- It carries the emergency stop button beside a machine's front right post.
- Datum: the post's right-hand face, and a point 1,300 mm above the floor.
- Button box: 68 × 68 mm, centred 45 mm from the post, facing the operator. Its cable enters from above.
- Box fixing: two M4 screws, 10 mm long, through a 2.5 mm floor, at 20 mm left and 27 mm below the centre, and 20 mm right and 27 mm above.
- The screws can be reached only from the front.
- Load: a hard slap of 250 N on the button.
- Dust and fertiliser.
- 60 a year.

With access only from the front, the threads must be in the pad itself. The screws reach 7.5 mm past the box floor, so I take 10 mm plate and tap it M4 right through. Thin sheet would need weld nuts.

The plate is 90 mm wide. One edge is welded to the post, and the box then sits in the middle with 11 mm left on each side for the weld and the paint. At 80 mm high it backs the whole box.

A 250 N slap acts 45 mm from the weld: 11 N m on a section of 1,333 mm³ gives 8 MPa, so the button doesn't give under the hand. The blank is laser-cut from S235, and the two threads are tapped before welding.

CAD program (FreeCAD, mm):

```python
"""Button pad, seen from the front: x to the right, y up, z toward the operator.

The origin is the middle of its back, 1300 above the floor; the edge at x = -45 is welded to the post's right-hand face.
"""

import FreeCAD as App
import Part
from FreeCAD import Vector

BUTTON_PAD_W, BUTTON_PAD_H, BUTTON_PAD_T = 90, 80, 10
BUTTON_PAD_R = 3  # corner radius
BUTTON_SPOTS = [(-20, -27), (20, 27)]
BUTTON_HOLE_D = 4  # tapped


def through(t, d, spots):
    """Holes down through a plate."""
    return [Part.makeCylinder(d / 2, t, Vector(x, y, t), Vector(0, 0, -1)) for x, y in spots]


def pad(w, h, r, z0, z1):
    """A rectangle with round corners, between two heights."""
    box = Part.makeBox(w, h, z1 - z0, Vector(-w / 2, -h / 2, z0))
    corners = [e for e in box.Edges if e.BoundBox.ZLength > (z1 - z0) / 2]
    return box.makeFillet(r, corners)


sheet = pad(BUTTON_PAD_W, BUTTON_PAD_H, BUTTON_PAD_R, 0, BUTTON_PAD_T)
sheet = sheet.cut(through(BUTTON_PAD_T, BUTTON_HOLE_D, BUTTON_SPOTS))

result = sheet
Part.show(result)
```
